- The hinge of a small lifter that raises and lowers the calibration weight inside a laboratory balance.
- Lifter: a folded channel with two side plates, outer faces 29.5 mm from the middle.
- Holder: two plates outside these, from 29.8 to 31.3 mm from the middle. All four plates have 3.1 mm holes on one line.
- It is put in from one side, with lifter and holder already in place, and must not work its way out.
- Motion: about 8° up and down at each calibration, dry.
- Load: the weight and its spring press with 11 N, 21 mm from the hinge. A cam 35 mm away carries 11 x 21 / 35 = 6.6 N, which leaves 4.4 N here. The cam stands 23 mm right of the middle, so the left end carries about 4.8 N and the right end 0.4 N the other way.
- 3,000 a year; one per balance.

A single pin runs through all four plates. Two short ones could sit at slightly different angles and make the lifter bind.

It goes in from the side, so it could have a head at one end only, and that would need thicker bar. Instead it is a plain 3 mm bar with a groove near each end for a bought retaining clip. The bar is stainless 303, which turns easily and does not rust in its holes. Drawn bar already has the right diameter, so the lathe only faces and grooves the ends.

The 3 mm diameter leaves 0.1 mm of play in the holes, enough to turn dry. Strength does not decide it: 5 N on a section of 7 mm² is less than 1 MPa in shear.

The grooves are 2.3 mm across and 0.7 mm wide, for clips 0.6 mm thick. They start 31.7 mm from the middle, 0.4 mm outside the holder, so the clips do not pinch the plates. Beyond each groove 1.3 mm of full bar backs the clip. That makes the pin 67.4 mm long.

The part in CadQuery (millimetres):

```python
"""Lifter pin."""

import cadquery as cq

HOLDER_HALF = 31.3

PIN_HALF, CLIP_X, CLIP_GROOVE = HOLDER_HALF + 2.4, HOLDER_HALF + 0.4, (2.3, 0.7)  # DIN 6799 2.3

d, wide = CLIP_GROOVE
half = [(1.5, CLIP_X), (d / 2, CLIP_X), (d / 2, CLIP_X + wide), (1.5, CLIP_X + wide), (1.5, PIN_HALF), (0, PIN_HALF)]

result = (
    cq.Workplane("XZ")
    .polyline(half + [(r, -z) for r, z in half[::-1]])
    .close()
    .revolve(360, (0, 0), (0, 1))
)
```
